- Ties the two parallel tubes of a pick robot's forearm, so that neither runs ahead of the other.
- Datum: the elbow axis; x along the forearm, y across it from the middle.
- Fixing faces, all in one plane:
  - at x = 86 and x = 518, y = ±183: two M6 threads each, 12 mm before and after that x
  - at x = 302, y = ±167: two M6 screws each, at the same spacing; they also close a tube clamp
- Motion: the far end accelerates at up to 26 m/s², 35 cycles a minute, so weight counts.
- It goes on once both tubes hang in their pivots.
- 80 a year; dry hall.

Plain crossbars would let the two tubes slide past each other like a parallelogram. Diagonals stop that, so the brace is two Xs end to end between the three fixing stations. Each spans 216 mm along the forearm.

All fixing faces lie in one plane, so a flat sheet is enough: 3 mm 6061, laser-cut and anodised, with no bends or welds. The diagonals are 24 mm wide. Everything between them is left open, including a window between the two crossings, to save moving weight. Inner corners have radii of 25 to 60 mm, which spread the reversing stress.

The sheet widens to 40 mm long tabs at each station, out to y = ±195. Twelve 6.6 mm holes give the M6 screws 0.3 mm of play all round, so the brace can be screwed on without pulling the hanging tubes out of line.

CAD program (CadQuery, mm):

```python
"""Brace."""

import math
import cadquery as cq

FOREARM_W = 183
CLEARANCE = {5: 5.5, 6: 6.6, 8: 9}
STATIONS, TAB, TAB_SCREW, BRACE_W, BRACE_T, BRACE_ARM = (86, 302, 518), 40, 12, 195, 3, 24
BRACE_KNEE_W, BRACE_WAIST_R, BRACE_NOTCH_R, BRACE_WINDOW_R = 168, 60, 42, 25
CLAMP_SCREW_W = 167


def rounded(*corners):
    """A polygon from anticlockwise corners (x, y, r), each with its own radius."""
    outline = cq.Workplane("XY")
    for i, (x, y, r) in enumerate(corners):
        corner = cq.Vector(x, y)
        back = (cq.Vector(*corners[i - 1][:2]) - corner).normalized()
        on = (cq.Vector(*corners[(i + 1) % len(corners)][:2]) - corner).normalized()
        half = back.getAngle(on) / 2
        start = corner + back * (r / math.tan(half))
        middle = corner + (back + on).normalized() * (r / math.sin(half) - r)
        end = corner + on * (r / math.tan(half))
        outline = outline.lineTo(start.x, start.y) if i else outline.moveTo(start.x, start.y)
        outline = outline.threePointArc((middle.x, middle.y), (end.x, end.y))
    return outline.close()


BRACE_HOLES = [(station + k * TAB_SCREW, s * FOREARM_W) for station in STATIONS[::2] for k in (-1, 1) for s in (-1, 1)]
CLAMP_HOLES = [(STATIONS[1] + k * TAB_SCREW, s * CLAMP_SCREW_W) for k in (-1, 1) for s in (-1, 1)]


def brace_outlines():
    """The double X, with x along the forearm, and the window between its two crossings."""
    first, middle, last = STATIONS
    rise = (middle - first) / 2
    slope = rise / BRACE_KNEE_W
    half = BRACE_ARM / 2 * math.hypot(1, slope)  # half an arm, measured along x
    outer, inner = (rise - half + TAB / 2) / slope, (rise + half - TAB / 2) / slope
    side = [(first - TAB / 2, outer, 3), (first - TAB / 2, BRACE_W, 1), (first + TAB / 2, BRACE_W, 1), (first + TAB / 2, inner, BRACE_WAIST_R),
            (first + rise, half / slope, BRACE_NOTCH_R), (middle - TAB / 2, inner, BRACE_WAIST_R), (middle - TAB / 2, BRACE_W, 1)]
    side += [(2 * middle - x, y, r) for x, y, r in reversed(side)]
    outline = rounded((first + rise - half, 0, BRACE_WAIST_R), *[(x, -y, r) for x, y, r in side], (last - rise + half, 0, BRACE_WAIST_R), *reversed(side))
    reach = rise - half
    window = rounded((middle - reach, 0, BRACE_WAIST_R), (middle, -reach / slope, BRACE_WINDOW_R), (middle + reach, 0, BRACE_WAIST_R), (middle, reach / slope, BRACE_WINDOW_R))
    return outline, window


outline, window = brace_outlines()
brace = (
    outline.extrude(BRACE_T)
    .cut(window.extrude(BRACE_T))
    .faces(">Z")
    .workplane(origin=(0, 0, BRACE_T))
    .pushPoints(BRACE_HOLES + CLAMP_HOLES)
    .hole(CLEARANCE[6])
)

result = brace
```
